This disc closes the lower end of a sand-filled fuse, rests in the holder's 44 mm recess, 4 mm deep, and helps to pass 50 A into it. It is soldered to a copper ferrule with a 1.5 mm floor and a 30 mm hole; solder joints within 19 mm of the centre must be covered. A blown-fuse signal works through its middle: a button 9.7 mm across slides out, and must be stopped by its own 11.7 mm skirt after 10 mm. The skirt's lower edge starts 13 mm inside the outer face. The signal's metal housing, 14.9 mm across, has to be centred on the inner side and brazed there. The works needs 600 yearly.

Everything here is round and concentric, so it is turned from copper bar, which solders easily and conducts. Silver plating protects the face that touches the holder.

The disc is 44 mm across and 4 thick, filling the recess and covering the old joints. A 29.9 mm spigot, 1.5 mm long, centres it in the ferrule's hole and leaves 0.1 mm for solder. From inside, a 15 mm counterbore goes down to 3 mm from the outer face and locates the housing. The remaining 3 mm has a 10 mm hole: the button slides through with 0.3 mm of play, but its 11.7 mm skirt can't follow. It starts at 13 mm and lands at 3, which gives the 10 mm travel. A 0.5 mm chamfer on the outer edge helps the fuse into its recess.

CAD program (build123d, mm):

```python
"""Bottom cap."""

from build123d import *

FERRULE_T = 1.5
FILL_HOLE = 30
CAP_D, CAP_T, CHAMFER = 44, 4, 0.5
FLOOR_Z = CAP_T + FERRULE_T
BOND = 0.1  # play in soldered and glued seats
CUP_D = 15
CUP_Z = 3
BUTTON_HOLE = 10
ON = (Align.CENTER, Align.CENTER, Align.MIN)


def make_top_cap():
    with BuildPart() as cap:
        Cylinder(CAP_D / 2, CAP_T, align=ON)
        chamfer(cap.edges().sort_by(Axis.Z)[0], CHAMFER)
        Cylinder((FILL_HOLE - BOND) / 2, FLOOR_Z, align=ON)  # spigot
    return cap.part


with BuildPart() as cap:
    add(make_top_cap())
    with Locations((0, 0, FLOOR_Z)):  # seat of the indicator
        CounterBoreHole(BUTTON_HOLE / 2, CUP_D / 2, FLOOR_Z - CUP_Z)

result = cap.part
```
